Inside each hollow foot of a travelling welding gantry stands a 3 kW servo motor that has to be reached for service and has to lose its heat. Design the cover for the service opening, which is 440 mm wide and 320 mm high with 40 mm corner radii, in a flat upright wall with four M8 threads round the opening's centre, 470 mm apart across and 240 mm apart in height. It must keep fingers out and come off in one person's hands; people walk past it, and we need 40 a year.

This is a guard with no load to carry, so a flat laser-cut S235 sheet does it, without folds or a frame. At 3 mm it weighs about 4 kg, which one person can hold while undoing the screws.

The cover is 500 × 380 mm and laps the opening by 30 mm all round. The threads lie 15 mm outside the opening, so the four 9 mm holes come out in the middle of the side laps.

For the motor's heat I cut seven level slots, 260 × 8 mm, at 30 mm pitch. Together they open about 145 cm², and 8 mm is too narrow for a finger to pass. The 22 mm bars between them keep the sheet stiff. Outline and slots are broken by 0.4 mm on both faces, since hands hold the cover there.

CAD program (build123d, mm):

```python
"""Hatch cover."""

from build123d import *

EDGE_BREAK, HAND_HOLE = 0.4, 105
HATCH_L = 440
HATCH_H = 320
HATCH_LAP = 30
CLEAR = {3: 3.4, 4: 4.5, 5: 5.5, 6: 6.6, 8: 9, 10: 11, 12: 13.5, 16: 18, 20: 22}
CENTRE = [(0, 0)]


def spaced(count, pitch):
    return [(k - (count - 1) / 2) * pitch for k in range(count)]


def grid(dx, dy, about=CENTRE, nx=2, ny=2):
    return [(x + a, y + b) for x, y in about for a in spaced(nx, dx) for b in spaced(ny, dy)]


HATCH_SCREWS = grid(HATCH_L + HATCH_LAP, HATCH_H - 80)


def holes(d, spots=CENTRE):
    """Round holes in the sketch that is being drawn."""
    with Locations(*spots):
        Circle(d / 2, mode=Mode.SUBTRACT)


def handled(face):
    """A face's outline and its large openings."""
    return [wire for wire in face.wires() if max(wire.bounding_box().size) > HAND_HOLE]


def break_edges(plate, size=EDGE_BREAK):
    """Breaks the cut edges round a piece's top and bottom faces."""
    chamfer([edge for face in plate.faces().filter_by(Axis.Z) for wire in handled(face) for edge in wire.edges()], size)


with BuildPart() as cover:
    with BuildSketch():
        RectangleRounded(HATCH_L + 2 * HATCH_LAP, HATCH_H + 2 * HATCH_LAP, 40)
        holes(CLEAR[8], HATCH_SCREWS)
        with GridLocations(0, 30, 1, 7):
            SlotOverall(260, 8, mode=Mode.SUBTRACT)
    extrude(amount=3)
    break_edges(cover)

result = cover.part
```
